- Job: wring dirty water out of a mop roller as it turns. Origin: floor under the robot's centre; x left, y rear, z up, mm.
- Roller: Ø44 pile on a Ø34 tube, axis at y 89, z 22; full-diameter pile from x −128 to 126. On the scraper's side the pile moves upward.
- Mounting: three hood bosses for ST2.2 screws, facing down at z 24.8, at (−110, 59.5), (0, 59.5), (78, 59.5).
- Passing through: a suction tube Ø5.2 at (48, 60), and two guide pins Ø4 at (−15, 60.5) and (65, 60.5) that slide up and down. The sleeve of the first is a slot, so that pin can stand up to 0.5 mm off in x.
- Hood wall in front: y 54.7.
- Drag from the roller: 10 N in normal running, 32 N at the motor's limit.
- Always wet, with grit and floor cleaner.
- 200,000 pieces a year.

A thin edge has to press into wet pile for years without rusting or wearing round. A flat strip of stainless 304, 0.8 mm thick, does this, and one press stroke blanks and pierces it. That stroke leaves a burr, which could cut the pile, and the owner's fingers when roller and tray are out for cleaning. So all edges are brushed to a radius of about 0.1 mm before the strip is fitted.

- The strip is 252 × 13.1 mm. Its edge at y 68.6 reaches 1.5 mm into the pile and stays 3.5 mm from the tube. About 2 mm of full-diameter pile at the left end is not scraped.
- The pile drags upward, so it pushes the strip against the bosses. The edge overhangs them by about 7 mm, and the screw heads keep the strip from tipping.
- At 32 N the load is 0.127 N/mm. Over the longest span, 110 mm, the moment is 192 N mm. With a section modulus of 13.1 × 0.8²/6 = 1.4 mm³ that is about 137 MPa, below the steel's yield of some 200 MPa.
- Holes: 2.4 mm for the screws, 5.9 mm round the tube and 5 mm round the pin at x 65. The tube and that pin stay clear. The pin at x −15 can stand 0.5 mm off, which is all that a round 5 mm hole leaves beside it, so with any further play it would rub there. Its hole is therefore a slot 5 mm wide and 6 mm long in x, which still leaves 0.5 mm beside a pin that stands fully off.
- Corners have a 1 mm radius.

The model, in build123d:

```python
"""Scraper. x and y are the robot's; z 0 is the strip's underside, which lies 24 above the floor."""

from collections import namedtuple
from build123d import *

DRAFT = 0.6
Screw = namedtuple("Screw", "d length head high pilot clear boss")
SMALL = Screw(2.2, 6.5, 4.2, 1.8, 1.75, 2.4, 4.6)  # thread-forming, ST2.2
SCRAPER = (-128, 124, 55.5, 68.6)
SCRAPER_T = 0.8
SCRAPER_R = 1
EDGE_R = 0.1  # all edges are brushed, which takes off the burr
PIN_SLOT = (6, 5)  # length and width; the first guide pin can stand 0.5 off in x
SCRAPER_SCREWS = ((-110, 59.5), (0, 59.5), (78, 59.5))
GUIDE_PINS = ((-15, 60.5), (65, 60.5))
DRAIN_BARB = (48, 60)
CUT = Mode.SUBTRACT


def discs(d, *spots):
    with BuildSketch(mode=Mode.PRIVATE) as s:
        with Locations(*(spots or [(0, 0)])):
            Circle(d / 2)
    return s.sketch


def slot(length, width, at):
    """A slot with round ends that lies along x."""
    with BuildSketch(mode=Mode.PRIVATE) as s:
        with Locations(at):
            SlotOverall(length, width)
    return s.sketch


def rect(x0, x1, y0, y1, r=0):
    with BuildSketch(mode=Mode.PRIVATE) as s:
        with Locations(((x0 + x1) / 2, (y0 + y1) / 2)):
            RectangleRounded(abs(x1 - x0), abs(y1 - y0), r) if r else Rectangle(abs(x1 - x0), abs(y1 - y0))
    return s.sketch


def faces_of(sketches):
    return [f for s in (sketches if isinstance(sketches, (list, tuple)) else [sketches]) for f in s.faces()]


def rise(sketches, start, end, mode=Mode.ADD, draft=DRAFT, on=Plane.XY):
    """Extrudes from one level to another, narrowing by the draft on the way."""
    way = on.z_dir * (1 if end > start else -1)
    laid = [on.offset(start) * f for f in faces_of(sketches)]
    return extrude([f if f.normal_at().dot(way) > 0 else -f for f in laid], abs(end - start), dir=way, taper=draft, mode=mode)


def plate(sketches, start, end, mode=Mode.ADD, on=Plane.XY):
    return rise(sketches, start, end, mode, 0, on)


def pierce(sketches, start, end, on=Plane.XY):
    return rise(sketches, start, end, CUT, 0, on)


def grown(box, by, r=0):
    return rect(box[0] - by, box[1] + by, box[2] - by, box[3] + by, r)


SCRAPER_HOLES = [(SMALL.clear, at) for at in SCRAPER_SCREWS] + [(5.9, DRAIN_BARB), (5, GUIDE_PINS[1])]

with BuildPart() as p:
    plate(grown(SCRAPER, 0, SCRAPER_R), 0, SCRAPER_T)
    pierce([*(discs(d, at) for d, at in SCRAPER_HOLES), slot(*PIN_SLOT, GUIDE_PINS[0])], 0, SCRAPER_T)
    fillet([e for f in p.faces().filter_by(Axis.Z) for e in f.edges()], EDGE_R)

result = p.part
```
